Three bolted joints keep the sea out of a buoy's dry inner space. Each needs one static seal, so three are needed a year.

- Datum: the joint's axis.
- The flat faces are 343 mm across. At least one side of each joint is a PVC flange with a 202.7 mm bore.
- Eight M16 or M20 bolts stand on a 298.5 mm circle. The flange holes are 22 mm.
- The tightened faces stand 2.5 mm apart.
- In one joint a 201 mm spigot passes through the seal.
- The deepest joint is 4.0 m under water, about 0.4 bar from outside.
- Sea water and sun; it may be opened for service.

A narrow ring inside the bolts would seal, but the flange rims would then hang over an open gap, and tightening would bend the PVC. A full-face gasket supports the rim out to 343 mm, and the bolts hold it in place during assembly.

I cut it from 3 mm EPDM sheet, which stands sea water and sunlight. Closing to 2.5 mm squeezes it by 17 per cent, plenty against 0.4 bar.

The bore is 204.7 mm. That keeps its edge 1 mm back from the flange bore and lets the 201 mm spigot through. The eight holes are 22 mm, like the flange's. A laser cuts the whole outline from a file, so three pieces need no die.

CAD program (build123d, mm):

```python
"""Flange gasket."""

import math
from build123d import *

SPAR_D = 219.1
SPAR_WALL = 8.2
SPAR_BORE = SPAR_D - 2 * SPAR_WALL
FLANGE_D = 343
FLANGE_PCD, FLANGE_HOLE, FLANGE_BOLTS = 298.5, 22, 8
FLANGE_ANGLES = [(k + 0.5) * 360 / FLANGE_BOLTS for k in range(FLANGE_BOLTS)]
GASKET_T = 3


def polar(r, angle):
    return r * math.cos(math.radians(angle)), r * math.sin(math.radians(angle))


FLANGE_POINTS = [polar(FLANGE_PCD / 2, a) for a in FLANGE_ANGLES]
outside = FLANGE_D
bore = SPAR_BORE + 2
thickness = GASKET_T
points = FLANGE_POINTS
hole = FLANGE_HOLE

with BuildPart() as part:
    with BuildSketch():
        Circle(outside / 2)
        if bore:
            Circle(bore / 2, mode=Mode.SUBTRACT)
        with Locations(*points):
            Circle(hole / 2, mode=Mode.SUBTRACT)
    extrude(amount=thickness)

result = part.part
```
